A robot's forearm: an open housing for belts and drives. Datum: elbow axis, z = 0 at the rim, tool axis at y = -230, mm.

- Elbow reducer from above: 72 housing, 93 flange seated at z = -40, eight M5 on 82, first at 22.5°.
- Drive deck on the rim: M5 at (±46, -185), (52, -142), (-54, -113), (-55, -68); 4 mm dowels at (49, -165), (-55, -92). Its belt runs at R39.3 round the tool axis; parts hang to z = -43.
- Hood: foot R66 round the elbow, R48.5 round the tool axis. Its legs: M4 at (±54, -38), (±54, 10). Behind y = -14 it is a separate rear cover, which slides off to the back. Each has a gate mark under its foot, at nose and tail.
- Shaft guide below: 40 pilot, four M3 on 52.
- Upper arm's top at z = -54. Its 14 mm stop buffer, on 53.5 radius towards the shoulder, rises to -45 and must land at 142.5° either way, with up to 9 kN.
- Camera in front: four M4, 26 x 16; two 4 mm pins between.
- 5 mm setting pins from below: (-22.6, 48.5), (0, -188).
- 56 N m; 500 a year.

The housing tapers, is round at both ends and is hollow. Milling it from solid would turn most of a 6 kg billet into chips, and 500 a year won't pay for a die. Sand-cast A356, milled where things fit, suits both.

Walls and floor are 5 mm with 2° draft; the inside still clears the belt by over 2 mm. The underside lies at z = -51, 3 mm above the upper arm.

Round the elbow the floor is thicker. It is machined to 11 mm under the reducer, so M5 threads hold and there is depth for the stop. That is a groove in the underside, 15 mm wide and 7 mm deep, whose round ends catch the buffer. At least 4 mm of floor remains above it.

Bosses of 6 mm radius grow out of the walls for deck, dowels and legs. They blend in softly, which helps the metal to flow. A flat pad on the nose takes the camera; its holes are blind, so no dirt gets through them to the belts. The setting holes do go through the floor. The one at (0, -188) lies open under the belts, so it gets a 5 mm plug after setting.

CAD program (build123d, mm):

```python
"""Outer arm."""

import math
from functools import cache
from types import SimpleNamespace as Sizes
from build123d import *

def sin(degrees):
    return math.sin(math.radians(degrees))


def cos(degrees):
    return math.cos(math.radians(degrees))


def tan(degrees):
    return math.tan(math.radians(degrees))


def bolt_circle(d, count, first=0, centre=(0, 0)):
    return [(centre[0] + d / 2 * cos(first + 360 * k / count), centre[1] + d / 2 * sin(first + 360 * k / count)) for k in range(count)]


def both_sides(*points):
    return [(side * x, y) for x, y in points for side in (1, -1)]


def shifted(points, by):
    return [(x + by[0], y + by[1]) for x, y in points]


PITCH = {3: 0.5, 4: 0.7, 5: 0.8, 6: 1, 8: 1.25}
LEAD_IN = 0.5
LINK2 = 230
J2_RANGE = 140
ZERO_PIN = 5
J2_ZERO_ANGLE = 115
J4_ZERO = (0, 42 - LINK2)
DOWEL_D = 4
DOWEL_IN = 8
SIZE20 = Sizes(flange=93, housing=72, length=18, pilot=56, circle=82, cup=51, race=52, output=46, hub=12, bore=14, seal=16, bolts=32, screw=6, thread=10, ring=95, ratio=50)
J2_STOP_R = 53.5
J2_OVERTRAVEL = 2
STOP_GROOVE_W, STOP_GROOVE_H = 15, 7
TAIL_R, NOSE_R, FLANK_START = 66, 48.5, 32
TUB_H, TUB_DRAFT, TUB_EDGE = 51, 2, 6
TUB_WALL, SEAT_T, SEAT_D, SEAT_PAD, BOSS_R = 5, 11, 97, 68, 6
CAST_STOCK, CAST_R, BOSS_BLEND = 2.5, 2, 3.8
GATE_RELIEF, GATE_RELIEF_H = 12, 0.8  # in the rim, under the gate marks of hood and rear cover
TOOL_AT = (0, -LINK2)
PAD_W, PAD_H, PAD_FACE, PAD_R, PAD_EDGE = 40, 33, 49.5, 3, 1.5
PAD_PITCH, PAD_ROWS = 13, (-9.5, -25.5)
PAD_BOLTS, PAD_PINS = both_sides(*[(PAD_PITCH, z) for z in PAD_ROWS]), [(0, z) for z in PAD_ROWS]
PAD_THREAD, PAD_PIN_IN = 4.5, 3  # all six holes are blind
BELLY_PILOT = 40
BELLY_CIRCLE = 52
DECK_BOLTS = [*both_sides((46, -185)), (52, -142), (-54, -113), (-55, -68)]
DECK_DOWELS = [(49, -165), (-55, -92)]
SEAM_Y = -14
LEG_FOOT_HOLES = [(54, -24), (54, 24)]
LEG_BOLTS = both_sides(*shifted(LEG_FOOT_HOLES, (0, SEAM_Y)))
DOWN = (Align.CENTER, Align.CENTER, Align.MAX)
FLIP = Rot(0, 180, 0)


def above(points, z, frame=Location()):
    """Places on a face that looks up."""
    return [frame * Pos(x, y, z) for x, y in points]


def below(points, z, frame=Location()):
    """Places on a face that looks down."""
    return [frame * Pos(x, y, z) * FLIP for x, y in points]


def drilled(places, d, depth):
    with Locations(*places):
        Cylinder(d / 2, depth, align=DOWN, mode=Mode.SUBTRACT)


def lead_in(places, d, size=LEAD_IN):
    """A chamfer at a bore's mouth."""
    with Locations(*places):
        Cone(d / 2, d / 2 + size, size, align=DOWN, mode=Mode.SUBTRACT)


def tapped(places, size, depth, run_out=3):
    """A blind thread, with its core hole some pitches deeper."""
    drilled(places, size, depth)
    drilled(places, size - PITCH[size], depth + run_out * PITCH[size])


def rounded(size, radius, at=(0, 0)):
    with BuildSketch() as sketch:
        with Locations(at):
            RectangleRounded(*size, radius)
    return sketch.sketch


def slot(width, travel, at):
    """A slot along y."""
    with BuildSketch() as sketch:
        with Locations(at):
            SlotCenterToCenter(travel, width, rotation=90)
    return sketch.sketch


def nearest(shapes, points):
    return [shapes.sort_by_distance(point)[0] for point in points]


def gear_bolts(gear):
    return bolt_circle(gear.circle, 8, 22.5)


J2_ZERO = bolt_circle(2 * J2_STOP_R, 1, J2_ZERO_ANGLE)[0]


def arm_plan(inset=0):
    """Round tail, long flank arcs, round nose."""
    rise, run = TAIL_R - NOSE_R, LINK2 - FLANK_START
    angle = math.degrees(2 * math.atan(rise / run))
    nose, tail = NOSE_R - inset, TAIL_R - inset
    x, y = nose * cos(angle), -LINK2 - nose * sin(angle)
    with BuildSketch() as plan:
        with BuildLine():
            ThreePointArc((tail, 0), (0, tail), (-tail, 0))
            ThreePointArc((-x, y), (0, -LINK2 - nose), (x, y))
            for side in (1, -1):
                Line((side * tail, 0), (side * tail, -FLANK_START))
                TangentArc((side * tail, -FLANK_START), (side * x, y), tangent=(0, -1))
        make_face()
    return plan.sketch.face()


SEAT_CAST = SEAT_T + CAST_STOCK
BELLY_BOLTS = bolt_circle(BELLY_CIRCLE, 4, 45, TOOL_AT)
PAD_PLANE = Plane((0, -LINK2 - PAD_FACE, 0), (1, 0, 0), (0, -cos(TUB_DRAFT), -sin(TUB_DRAFT)))


def stop_groove():
    """Its round ends meet the buffer squarely, just outside J2's range."""
    sweep = J2_RANGE + J2_OVERTRAVEL
    with BuildSketch() as groove:
        SlotArc(Edge.make_circle(J2_STOP_R, start_angle=90 - sweep, end_angle=90 + sweep), STOP_GROOVE_W)
    return groove.sketch


def gate_reliefs():
    """The one at the nose ends behind the pad; the one at the tail runs out, so that the rear cover slides off."""
    return [rounded((GATE_RELIEF, GATE_RELIEF), 2.5, (0, y)) for y in (GATE_RELIEF / 2 - LINK2 - NOSE_R, TAIL_R - TUB_WALL / 2)]


def camera_pad(top):
    """The flat pad on the nose, with rounded edges and its sides blended into the casting."""
    out = top * tan(TUB_DRAFT)
    with BuildPart() as pad:
        with BuildSketch(Plane.XY.offset(top)) as plan:
            add(rounded((PAD_W + 2 * out, 20 + 2 * out), PAD_R + out, (0, 10 - LINK2 - PAD_FACE)))
            with Locations(TOOL_AT):
                Circle(NOSE_R + out - 0.2)
            fillet(nearest(plan.vertices(), both_sides((PAD_W / 2, -LINK2 - math.sqrt(NOSE_R**2 - PAD_W**2 / 4)))), CAST_R - out)
        extrude(amount=-PAD_H - top, taper=TUB_DRAFT)
        fillet(pad.edges().group_by(Axis.Z)[0], PAD_EDGE)
    return pad.part


def floor_pad(r, high):
    """A round pad that blends into the casting's floor."""
    with BuildPart() as pad:
        with BuildSketch(Plane.XZ) as section:
            Polygon((0, -1), (r + 5, -1), (r + 5, 0), (r + 1, 0), (r, high), (0, high), align=None)
            fillet(nearest(section.vertices(), [(r + 1, 0)]), CAST_R)
        revolve(axis=Axis.Z)
    return pad.part


@cache
def tub(top=0, bottom=0):
    """The casting, here with stock only on the pad under the reducer; top and bottom would add stock to the rim and the underside."""
    floor, out = TUB_WALL - TUB_H, top * tan(TUB_DRAFT)
    with BuildPart() as room:
        with BuildSketch(Plane.XY.offset(top)):
            add(arm_plan(TUB_WALL - out))
            for x, y in DECK_BOLTS + DECK_DOWELS + LEG_BOLTS:
                add(Pos(x, y) * Rot(0, 0, -90 if x > 0 else 90) * slot(2 * (BOSS_R - out), 12, (0, 6)), mode=Mode.SUBTRACT)
            offset(amount=-BOSS_BLEND - out)
            offset(amount=BOSS_BLEND + out)
        extrude(amount=floor - top, taper=TUB_DRAFT)
        fillet(room.edges().group_by(Axis.Z)[0], CAST_R)
        add(Pos(0, 0, floor) * floor_pad(SEAT_PAD, SEAT_CAST - TUB_WALL), mode=Mode.SUBTRACT)
        pad_top = room.faces().filter_by(Plane.XY).sort_by(Axis.Z)[1]
        fillet(pad_top.edges().filter_by(lambda edge: math.hypot((edge @ 0.5).X, (edge @ 0.5).Y) < SEAT_PAD - 0.01), CAST_R)
    with BuildPart() as casting:
        extrude(Pos(0, 0, top) * arm_plan(-out), -TUB_H - top, taper=TUB_DRAFT)
        fillet(casting.edges().group_by(Axis.Z)[0], TUB_EDGE)
        if bottom:
            extrude(Pos(0, 0, 1 - TUB_H) * arm_plan(TUB_EDGE + 2), -bottom - 1, taper=TUB_DRAFT)
        add(camera_pad(top))
        add(room.part, mode=Mode.SUBTRACT)
    return casting.part


seat = SEAT_T - TUB_H
with BuildPart() as arm:
    add(tub())
    drilled(above([(0, 0)], 0), SEAT_D, -seat)
    drilled(above([(0, 0)], seat), SIZE20.housing, SEAT_T)
    lead_in(above([(0, 0)], seat), SIZE20.housing)
    drilled(above(gear_bolts(SIZE20), seat), 5, SEAT_T)
    drilled(below([TOOL_AT], -TUB_H), BELLY_PILOT, TUB_WALL)
    drilled(below(BELLY_BOLTS, -TUB_H), 3, TUB_WALL)
    extrude(Pos(0, 0, -TUB_H) * stop_groove(), STOP_GROOVE_H, mode=Mode.SUBTRACT)
    for relief in gate_reliefs():
        extrude(relief, -GATE_RELIEF_H, mode=Mode.SUBTRACT)
    tapped(above(DECK_BOLTS, 0), 5, 12)
    tapped(above(LEG_BOLTS, 0), 4, 10)
    drilled(above(DECK_DOWELS, 0), DOWEL_D, DOWEL_IN + 2)
    tapped(above(PAD_BOLTS, 0, PAD_PLANE.location), 4, PAD_THREAD, run_out=2)
    drilled(above(PAD_PINS, 0, PAD_PLANE.location), DOWEL_D, PAD_PIN_IN)
    drilled(below([J2_ZERO], -TUB_H), ZERO_PIN, SEAT_CAST)
    drilled(below([J4_ZERO], -TUB_H), ZERO_PIN, TUB_WALL)

result = arm.part
```
